Design the floor plate of a 31.5 kg benchtop vacuum centrifuge, 2,000 a year. Datum: rotor axis, rear +y, points as (x,y) in mm. The base tray around it leaves x ±161, y −205 to 361, front bowed by 14, front corners R29. Screws come from below into threads in motor M4 (±24,±24), vent valve M4 (−117,140.7/158.7), 10.5 kg pump M5 (−90/70,250/330), and housing lugs M4 (±149.4,−176.3), and for six feet M4 (±125,−110/185/325). They come from above for deck M4 (±145,−85/95), bulkhead M4 (±150,170) and rear panel M4 (−100/0/100,350). The plate also carries four 4 mm cover pins (±151,240/340), four main-board stand-offs with 4.2 mm shanks (−10/130,130/220) and four 4 mm earth studs: (122,268), (104,250), (−50,118), (−70,205). Cooling air, at most 50 m³/h, rises through it in front of the bowl, whose radius is 121.

Drive, pump, deck and casing fix to this plate, so it is one flat piece: 4 mm galvanised steel, 320 × 564 mm, laser-cut. The threaded holes are drilled and tapped in a jig.

Four millimetres gives an M4 thread 4/0.7 = 5.7 turns, so feet, deck, bulkhead and rear panel screw straight into the plate. Motor, valve, lugs and pump have their own threads and get clearance holes of 4.5 and 5.5 mm. Studs, pins and stand-offs are pressed in.

The pump is the heaviest load. Taken as 103 N midway between feet 250 mm apart, it gives 103 × 250/4 = 6,440 N mm. Over a strip 180 mm wide that is 6,440/(180 × 4²/6) = 13 MPa.

Six 32 mm holes at y = −160 let the air up ahead of the bowl. They open 4,800 mm², so 50 m³/h passes at about 2.9 m/s. The outline stays 1 mm inside the tray.

CAD program (CadQuery, mm):

```python
"""Chassis."""

from math import cos, radians, sin, tan
import cadquery as cq

half_width = 165
belt_z = 38
top_z = 202
wall = 3
body_rear = 365
front_line = [(-209, belt_z), (-207.5, 95), (-205, 130), (-199.5, 154), (-187, 175), (-168, 191), (-144, top_z)]
front_bow = 14
corner_r = 33
seam_x, seam_y, seam_splay = 133, -197, 1.2
lug_y = -176
lug_foot = 13
feet = [(x, y) for y in (-110, 185, 325) for x in (-125, 125)]
chassis_t = 4
deck_screws = [(x, y) for x in (-145, 145) for y in (-85, 95)]
bulkhead_feet = [(-150, 170), (150, 170)]
cover_pins = [(x, y) for x in (-151, 151) for y in (240, 340)]
rear_screws = (-100, 0, 100)
rear_screw_y = 350
port_angle = 128
motor_screws = [(x, y) for x in (-24, 24) for y in (-24, 24)]
valve_at = (190 * cos(radians(port_angle)), 190 * sin(radians(port_angle)))
pump_mounts = [(x, y) for x in (-90, 70) for y in (250, 330)]
board_at = (60, 175)
board_holes = [(x, y) for x in (-70, 70) for y in (-45, 45)]
earth_studs = [(122, 268), (104, 250), (-50, 118), (-70, 205)]


def plan(half, front, bow, corner, rear, thickness):
    """The body seen from above: straight sides and a bowed front."""
    return (
        cq.Workplane("XY")
        .moveTo(-half, front + bow)
        .lineTo(-half, rear)
        .lineTo(half, rear)
        .lineTo(half, front + bow)
        .threePointArc((0, front), (-half, front + bow))
        .close()
        .extrude(-thickness)
        .edges("|Z")
        .edges("<Y")
        .fillet(corner)
    )


lug_x = seam_x + wall + (lug_y - seam_y) * tan(radians(seam_splay))
lug_screws = [
    (side * (lug_x + lug_foot * cos(radians(seam_splay))), lug_y - lug_foot * sin(radians(seam_splay)))
    for side in (1, -1)
]
valve_screws = [(valve_at[0], valve_at[1] + y) for y in (-9, 9)]

result = plan(half_width - 5, front_line[0][0] + 5, front_bow, corner_r - 5, body_rear - 5, chassis_t)

standoffs = [(board_at[0] + x, board_at[1] + y) for x, y in board_holes]
tapped = feet + deck_screws + bulkhead_feet + [(x, rear_screw_y) for x in rear_screws] + earth_studs + cover_pins
for d, places in ((4, tapped), (4.2, standoffs), (4.5, motor_screws + lug_screws + valve_screws), (5.5, pump_mounts)):
    result = result.faces(">Z").workplane(origin=(0, 0, 0)).pushPoints(places).hole(d)

# room air enters in front of the chamber
result = result.faces(">Z").workplane(origin=(0, -160, 0)).rarray(40, 1, 6, 1).hole(32)
```
